In our turbomolecular pump, thin stator discs alternate with spinning blade rows. We need the ring that sets the distance between two stators; 600 a year, two per pump.

Heights are from the underside of the lower stator. That stator is two loose half rings, 187.2 mm outside and 0.8 mm thick. They lie on a ring whose top is turned to 187.2 mm for 2 mm down, and is 189.8 mm below that. The next stator's underside is at 13.5 mm. The ring above it has a lip, 187.3 mm in bore, that comes down to 12.3 mm.

The halves must stay centred while the stack is built. Your part is lowered over the finished rotor, whose blades are 182 mm across and turn inside it at 24,000 rpm. A housing of 190 mm bore then slides over everything and clamps the stack with 40 kN. It works in high vacuum, and stator heat leaves down the stack.

The ring must hold a 13.5 mm pitch under 40 kN, and gather two loose half rings. With 0.8 mm of stator in each pitch, its bearing faces stand 12.7 mm apart.

It is turned from 6061-T6, which gives parallel faces and true steps. Bare aluminium suits the vacuum and conducts the stators' heat about ten times better than stainless steel.

The 184 mm bore passes over the rotor and leaves 1 mm round the blades. The outside is 189.8 mm, 0.1 mm clear of the housing all round.

A lip 2 mm long and 187.3 mm in bore hangs from the foot. It surrounds the 0.8 mm halves and reaches 1.2 mm over the ring below, so it centres both. It ends 0.8 mm above that ring's step, so the clamp load passes only through the stator rim. The top is stepped to 187.2 mm for 2 mm, to enter the next lip.

The narrowest bearing face, 184 to 187.2 mm, has 933 mm²: 40,000 / 933 = 43 MPa, well under yield.

The part in OpenSCAD (millimetres):

```openscad
// Middle spacer. Height 0 is the face that rests on the lower stator, 0.8 mm above that stator's underside.

$fn = 360;

EDGE = 0.5;
BARREL_BORE = 190;
MIDDLE_HEIGHT = 6;
MIDDLE_GAP = 7.5;
STATOR_D = 187.2;
STATOR_T = 0.8;
SPACER_D = BARREL_BORE - 0.2;
SPACER_BORE = 184;
SPACER_STEP = 187.3;
SPACER_LIP = 2;

land = MIDDLE_HEIGHT + MIDDLE_GAP - STATOR_T;

// A profile to revolve, from [diameter, height] corners.
module half_section(corners) {
    polygon([for (c = corners) [c[0] / 2, c[1]]]);
}

rotate_extrude()
    half_section([
        [SPACER_BORE, 0],
        [SPACER_STEP, 0],
        [SPACER_STEP, -SPACER_LIP],
        [SPACER_D, -SPACER_LIP],
        [SPACER_D, land - SPACER_LIP - EDGE],
        [SPACER_D - 2 * EDGE, land - SPACER_LIP],
        [STATOR_D, land - SPACER_LIP],
        [STATOR_D, land],
        [SPACER_BORE, land]
    ]);
```
